- Covers the electronics of a 73 g indoor quadcopter and carries its camera, video board, receiver and video aerial.
- Datum: floor level at the centre, nose to -x, mm.
- Frame seats at x -40.1, y ±8.8, z 24 and x 0, y ±23.6, z 23. Each has a conical socket, 3.25 wide, 0.8 deep, 15 degrees a side, and a hole for a 1.5 x 6 screw from below.
- Propeller discs, 40 across, at x ±23, y ±32.1: keep the air above them open.
- Camera holder: pivots at x -29.6, z 29, end faces at y ±10.3, M2 screws. The 12 mm lens reaches 10.2 ahead and tilts from level to 45 degrees.
- Video board: top face z 32.3, screw holes at x 0, y ±14; it runs hot.
- Receiver: 10.5 x 17, taped flat under the roof at x -12.
- Aerial grommet: for a 3.2 hole at x 27.9, z 38.9.
- Falls of 0.5 m; 20,000 a year.

A cover that is also a bracket must be thin, stiff and hard to crack. I mould it in polycarbonate with a 1.1 mm wall.

The propeller discs set the plan. The cheeks are 10.9 from the centreline and the pivot ears 11.4, inside the discs' edge at 12.1. The wings that reach out to the side legs are hollowed round the rotors, so nothing lies over a disc.

- **Feet:** each has a 3 mm conical spigot, 0.7 high. It finds its socket and takes sideways knocks off the screw.
- **Camera:** the ears are flexible enough for the pivot screws to clamp them on the holder. The nose window lets the lens rise and stops it at 45 degrees.
- **Roof:** two bosses hold the video board, with vents above its heat. A flat seat ahead of them takes the receiver's tape.

The windows and vents are formed by the mould's two halves. Only the pivot holes need side pins.

CAD program (build123d, mm):

```python
"""Canopy."""

import functools
import math
from build123d import *

LOW_TOP = 23
DRAFT = 1
SCREW_L = 6
BOARD_SCREW_L = 4
PILOT_D = 1.15
BAR_TOP = 24
NOSE_SCREW = (-40.1, 8.8)
LEG_SCREW_Y = 23.6
NOSE_SEAT_Z, LEG_SEAT_Z = 21.7, 20.7
SPIGOT_D = 3
SPIGOT_H = 0.7
SPIGOT_TAPER = 15
FEET = [((x, side * y), seat, top) for (x, y), seat, top in ((NOSE_SCREW, NOSE_SEAT_Z, BAR_TOP), ((0, LEG_SCREW_Y), LEG_SEAT_Z, LOW_TOP)) for side in (1, -1)]
WALL, CHEEK_Y, SIDE_DRAFT, CROWN, CROWN_Y = 1.1, 10.9, 1.5, 1, 12
NOSE_LINE = [(-43.3, 22), (-42.8, 28.8), (-40.7, 34.3), (-36.6, 38.3), (-31, 40.4), (-24, 40.9), (-17, 40.8)]
BACK_LINE = [(-25, 43.5), (-13, 43.7), (-1.7, 43.1), (10.5, 41.6), (21.5, 39.5), (30, 38.7), (41, 40.5)]
BROW, BROW_SLOPE, BROW_RISE = (-23.6, 40.5), 40, 0.5
WING_TOP, WING_FALL, LEG_Y = 38.6, 0.05, 26.1
COVE_R, CREASE, CREASE_SLOPE = 1.1, (-19.7, 36.4), 40
FRONT_SCALLOP, REAR_SCALLOP, TAIL_X = (-23, 30.5, 20.7), (29.5, 32.7, 27.5), 38.3
ARCH = [(-60, BAR_TOP), (-36.3, BAR_TOP), (-33.6, 26.4), (-29.6, 26.4), (-27, 28.6, -27.9, 27), (-26.5, 31.4), (-24.5, 33.8, -25.9, 32.9), (-17.7, 36.2), (-8.5, 36.4),
        (-4, 31.8, -5.5, 35), (-2.6, LOW_TOP), (2.6, LOW_TOP), (3.1, 26.6), (8.5, 31.9, 4.9, 29.9), (29.3, 30.5, 19, 33), (38.6, 39.1), (60, 39.1)]
ROOF_VENT = [(-5.9, 2.1), (12, 2.1), (14.4, 4.8), (-0.7, 6.5)]
WING_POCKETS = [[(-9, 11.6), (-0.8, 11.6), (-0.8, 18.6)], [(0.8, 11.6), (9.5, 11.6), (0.8, 19)]]
BROW_WINDOW = [(-23, -5.4), (-18.6, -3.1), (-18.6, 3.1), (-23, 5.4)]
BROW_FRAME = [(-26, -8), (-18.6, -4.4), (-14.4, -4), (-14.4, 4), (-18.6, 4.4), (-26, 8)]
WINDOW_W, WINDOW_Z, WINDOW_END = 13.4, 24.9, -31.3
COLLAR_X, COLLAR_Z, COLLAR_HOLE, COLLAR_D = 27.9, 38.9, 3.2, 5.2
PIVOT_X = -29.6
PIVOT_Z = 29
EAR_Y = 11.4
TRUNNION_R = 2.1
TRUNNION_Y = EAR_Y - WALL
VTX_Z, VTX_T = 31.5, 0.8
VTX_SCREW_Y = 14
RECEIVER_X = -12
RECEIVER_SEAT_Z = 41.9
TAPE = (8, 14)


def polar(radius, degrees, centre=(0, 0)):
    return centre[0] + radius * math.cos(math.radians(degrees)), centre[1] + radius * math.sin(math.radians(degrees))


def lean(height, degrees=DRAFT):
    return height * math.tan(math.radians(degrees))


def profile(corners, plane=Plane.XY):
    """A closed sketch. A corner with four numbers is reached by an arc through its last two."""
    with BuildSketch(plane) as sketch:
        with BuildLine():
            for start, end in zip(corners, [*corners[1:], corners[0]]):
                if len(end) == 4:
                    ThreePointArc(start[:2], end[2:], end[:2])
                else:
                    Line(start[:2], end)
        make_face()
    return sketch.sketch


def radial(degrees=0, centre=(0, 0)):
    """The upright plane that points away from a vertical axis."""
    return Plane(origin=(*centre, 0), x_dir=(*polar(1, degrees), 0), z_dir=(*polar(1, degrees - 90), 0))


def turned(corners, start=0, end=360, centre=(0, 0)):
    """A body of revolution about a vertical axis, from (r, z) corners."""
    with BuildPart() as body:
        revolve(profile(corners, radial(start, centre)), Axis((*centre, 0), (0, 0, 1)), end - start)
    return body.part


def drafted(corners, z_from, z_to, draft=DRAFT):
    """A prism that narrows from z_from toward z_to."""
    with BuildPart() as body:
        extrude(profile(corners, Plane.XY.offset(z_from)), amount=abs(z_to - z_from), dir=(0, 0, math.copysign(1, z_to - z_from)), taper=draft)
    return body.part


def peg(centre, d, z_from, z_to, draft=DRAFT):
    """A round boss or core that narrows from z_from toward z_to."""
    return turned([(0, z_from), (d / 2, z_from), (d / 2 - lean(abs(z_to - z_from), draft), z_to), (0, z_to)], centre=centre)


def across(corners, width):
    """A side profile (x, z) drawn through along y."""
    with BuildPart() as body:
        extrude(profile(corners, Plane.XZ), amount=width / 2, both=True)
    return body.part


def rect(x0, x1, y0, y1):
    return [(x0, y0), (x1, y0), (x1, y1), (x0, y1)]


def flipped(corners):
    return [(x, -y) for x, y in reversed(corners)]


def pilot(centre, mouth, floor):
    """A blind cored hole for a thread-forming screw, with its lead-in"""
    way, r = math.copysign(1, floor - mouth), PILOT_D / 2 + 0.04
    return turned([(0, mouth - way * 0.3), (r + 0.2, mouth - way * 0.3), (r + 0.2, mouth), (r, mouth + way * 0.3), (r - lean(abs(floor - mouth), 0.6), floor), (0, floor)], centre=centre)


def spigot(centre, top, play=0):
    """The cone under a foot of the canopy, or with play its socket"""
    return peg(centre, SPIGOT_D + play + 2 * lean(0.3, SPIGOT_TAPER), top + 0.3, top - SPIGOT_H - play / 2, SPIGOT_TAPER)


def sunk(line, depth):
    """A side line moved inward along its normals."""
    ways = [(Vector(line[min(k + 1, len(line) - 1)]) - Vector(line[max(k - 1, 0)])).normalized() for k in range(len(line))]
    return [(x + depth * way.Y, z - depth * way.X) for (x, z), way in zip(line, ways)]


def crowned(line, inset, floor):
    """All that lies under a roof which follows a side line and falls off to both sides."""
    with BuildPart() as body:
        for y in (-CROWN_Y, 0, CROWN_Y):
            points = sunk(line, inset + CROWN * bool(y))
            with BuildSketch(Plane.XZ.offset(y)):
                with BuildLine():
                    Spline(points)
                    Polyline(points[-1], (points[-1][0], floor), (points[0][0], floor), points[0])
                make_face()
        loft()
    return body.part


def cheeks(inset):
    return drafted(rect(-60, 60, inset - CHEEK_Y - lean(4, SIDE_DRAFT), CHEEK_Y - inset + lean(4, SIDE_DRAFT)), BAR_TOP - 4, 50, SIDE_DRAFT)


def behind_brow(inset):
    x, z = polar(inset, BROW_SLOPE - 90, BROW)
    return across([polar(-4, BROW_SLOPE, (x, z)), polar(12, BROW_SLOPE, (x, z)), (60, 52), (60, 10), (x - 2, 10)], 60)


def scallop(circle, inset, run=0):
    """A hollow of the plan, given at the wing's top; it may run straight on to the rear."""
    x, y, r = circle
    r += inset + lean(50 - WING_TOP, SIDE_DRAFT)
    return drafted([(x + run, y - r), (x + run, y + r), (x, y + r), (x, y - r, x - r, y)], 50, 15, SIDE_DRAFT) if run else peg((x, y), 2 * r, 50, 15, SIDE_DRAFT)


def wing(inset):
    """The right wing and its leg; the roof is thicker there, under the pockets."""
    top, out = WING_TOP - 1.4 * inset, LEG_Y - inset
    with BuildPart() as body:
        section = profile([(7, 20), (out + 0.2, 20), (out - 1, 33.4), (out - 5.6, top - 0.5, out - 2.4, top - 1.9), (7, top + 0.1)], Plane.YZ)
        extrude(section, amount=19, dir=(1, 0, -WING_FALL), both=True)
        add(scallop(FRONT_SCALLOP, inset), mode=Mode.SUBTRACT)
        add(scallop(REAR_SCALLOP, inset, 21), mode=Mode.SUBTRACT)
        if not inset:
            fillet([e for e in body.edges() if e.bounding_box().size.Y > 0.5 and e.bounding_box().max.Z > 30 and e.bounding_box().max.Y > 12], 0.9)
    return body.part


def shoulder():
    """The cove between the right cheek and its wing; in front it ends at a slanted facet."""
    cheek, top = CHEEK_Y - lean(WING_TOP + COVE_R - BAR_TOP, SIDE_DRAFT) - 0.05, WING_TOP - 0.15
    out = cheek + COVE_R
    section = [(cheek - 0.5, 33), (out + lean(top - 33, SIDE_DRAFT), 33), (out, top), (cheek, top + COVE_R, *polar(COVE_R, 225, (out, top + COVE_R))), (cheek - 0.5, top + COVE_R)]
    across_crease = polar(1, CREASE_SLOPE - 90)
    with BuildPart() as body:
        extrude(profile(section, Plane.YZ), amount=22, dir=(1, 0, -WING_FALL), both=True)
        split(bisect_by=Plane((CREASE[0], cheek, CREASE[1]), z_dir=(across_crease[0], -0.6, across_crease[1])))
        add(scallop(REAR_SCALLOP, 0.9, 21), mode=Mode.SUBTRACT)
    return body.part


@functools.cache
def hull(inset=0):
    """The canopy as one solid: its outside, or with inset the room under it."""
    with BuildPart() as nose:
        add(crowned(NOSE_LINE, inset, 20))
        add(cheeks(inset), mode=Mode.INTERSECT)
        fillet(nose.edges().sort_by(SortBy.LENGTH)[-2:], 1.9 - inset)
    with BuildPart() as back:
        add(crowned(BACK_LINE, inset, 20))
        add(cheeks(inset), mode=Mode.INTERSECT)
        add(behind_brow(inset), mode=Mode.INTERSECT)
        add(scallop(REAR_SCALLOP, inset, 21), mode=Mode.SUBTRACT)
        add(mirror(scallop(REAR_SCALLOP, inset, 21), Plane.XZ, mode=Mode.PRIVATE), mode=Mode.SUBTRACT)
        if not inset:
            fillet([e for e in back.edges() if e.bounding_box().min.Z > 37 and e.bounding_box().size.X > 2 and e.bounding_box().size.Y < 8], 0.8)
    with BuildPart() as body:
        add([nose.part, back.part, wing(inset), mirror(wing(inset), Plane.XZ, mode=Mode.PRIVATE)])
    return body.part


def under_arch():
    return across([*ARCH, (ARCH[-1][0], 0), (ARCH[0][0], 0)], 80)


def fin(side, y_at_pivot, outward):
    """All on one side of a plane that leans inward as it rises, through the pivot's height."""
    ends = [(side * (y_at_pivot - lean(z - PIVOT_Z, 0.7)), z) for z in (20, 45)]
    with BuildPart() as body:
        extrude(profile([*ends, (ends[1][0] + side * outward, 45), (ends[0][0] + side * outward, 20)], Plane.YZ), amount=50, both=True)
    return body.part


@functools.cache
def canopy_outside():
    with BuildPart() as brow:
        add(crowned(BACK_LINE, -BROW_RISE, 20))
        add(behind_brow(-BROW_RISE), mode=Mode.INTERSECT)
        add(drafted(BROW_FRAME, 39.5, 46, 3), mode=Mode.INTERSECT)
    with BuildPart() as ear:
        extrude(profile([(-34.9, 22), (-23, 22), (-23, 34.4), (-27, 34.3), (-34.7, 26.6, -32.5, 32)], Plane.XZ.offset(-10.2)), amount=1.5, dir=(0, 1, 0), taper=30)
        add(fin(1, EAR_Y, 5), mode=Mode.SUBTRACT)
    with BuildPart() as body:
        add([hull(), brow.part, *(one for side in (ear.part, shoulder()) for one in (side, mirror(side, Plane.XZ, mode=Mode.PRIVATE)))])
        add(peg((COLLAR_X, 0), COLLAR_D + 0.4, COLLAR_Z - 1, COLLAR_Z))
        add(drafted(rect(TAIL_X, 60, -20, 20), 50, 30, 0), mode=Mode.SUBTRACT)
        for corners in WING_POCKETS:
            for side in (corners, flipped(corners)):
                add(Pos(0, 0, WING_TOP - 0.75) * Rot(0, math.degrees(WING_FALL), 0) * drafted(side, 2, 0, 8), mode=Mode.SUBTRACT)
    return body.part


@functools.cache
def canopy_room():
    # The room under the canopy, less its bosses
    with BuildPart() as body:
        r = TRUNNION_R + 0.3
        add(across([(PIVOT_X - r - 0.2, 20), (-20, 20), (-20, PIVOT_Z + r), (PIVOT_X, PIVOT_Z + r), (PIVOT_X - r, PIVOT_Z, *polar(r, 135, (PIVOT_X, PIVOT_Z)))], 2 * EAR_Y))
        add([fin(side, TRUNNION_Y, 5) for side in (1, -1)], mode=Mode.SUBTRACT)
        add(hull(WALL))
        for side in (1, -1):
            x, y = NOSE_SCREW[0], side * NOSE_SCREW[1]
            add(drafted([(x - 5, y - side * 1.7), (x, y - side * 1.7), (x + 1.7, y, x + 1.2, y - side * 1.2), (x + 1.7, y + side * 4), (x - 5, y + side * 4)], 40, 19, 0.7), mode=Mode.SUBTRACT)
            add(drafted(rect(-10, 10, *sorted((side * (LEG_SCREW_Y - 1.9), side * 30))), 42, 19, 0.7), mode=Mode.SUBTRACT)
            add(peg((0, side * VTX_SCREW_Y), 3.6, 40, VTX_Z + VTX_T), mode=Mode.SUBTRACT)
        # a flat seat for the receiver's tape
        add(drafted(rect(RECEIVER_X - TAPE[0] / 2 - 0.5, RECEIVER_X + TAPE[0] / 2 + 0.5, -TAPE[1] / 2 - 0.5, TAPE[1] / 2 + 0.5), RECEIVER_SEAT_Z + 1.2, RECEIVER_SEAT_Z, 10), mode=Mode.SUBTRACT)
    return body.part


def canopy_spigots():
    return [spigot(centre, top) for centre, _, top in FEET]


def canopy_pilots():
    feet = [pilot(centre, top - SPIGOT_H, seat + SCREW_L + 0.9) for centre, seat, top in FEET]
    return [*feet, *(pilot((0, side * VTX_SCREW_Y), VTX_Z + VTX_T, VTX_Z + BOARD_SCREW_L + 0.8) for side in (1, -1))]


def canopy_windows():
    """The openings that are cored from above: nose, brow, roof vents and the collar's hole."""
    half = WINDOW_W / 2
    with BuildPart() as nose:
        extrude(profile([(-half - 0.2, 45), (-half, WINDOW_Z + 6), (-1, WINDOW_Z, -5, WINDOW_Z + 1.8), (1, WINDOW_Z), (half, WINDOW_Z + 6, 5, WINDOW_Z + 1.8), (half + 0.2, 45)], Plane.YZ), amount=-50)
        add(drafted([(-50, -8), (-37, -8), (WINDOW_END, -3, -32.9, -6.2), (WINDOW_END, 3), (-37, 8, -32.9, 6.2), (-50, 8)], 45, 22), mode=Mode.INTERSECT)
    return [nose.part, drafted(BROW_WINDOW, 38, 46, -1), drafted(ROOF_VENT, 38.5, 46, -1), drafted(flipped(ROOF_VENT), 38.5, 46, -1), peg((COLLAR_X, 0), COLLAR_HOLE + 0.1, 41, 36)]


def pivot_pin(side):
    with BuildPart() as body:
        with Locations(Plane.XZ.offset(-side * 25).location * Pos(PIVOT_X, PIVOT_Z)):
            Cylinder(1.1, 32)
    return body.part


with BuildPart() as canopy:
    add(canopy_outside())
    add(canopy_room(), mode=Mode.SUBTRACT)
    add(under_arch(), mode=Mode.SUBTRACT)
    add(canopy_spigots())
    add([*canopy_windows(), *canopy_pilots(), pivot_pin(1), pivot_pin(-1)], mode=Mode.SUBTRACT)

result = canopy.part
```
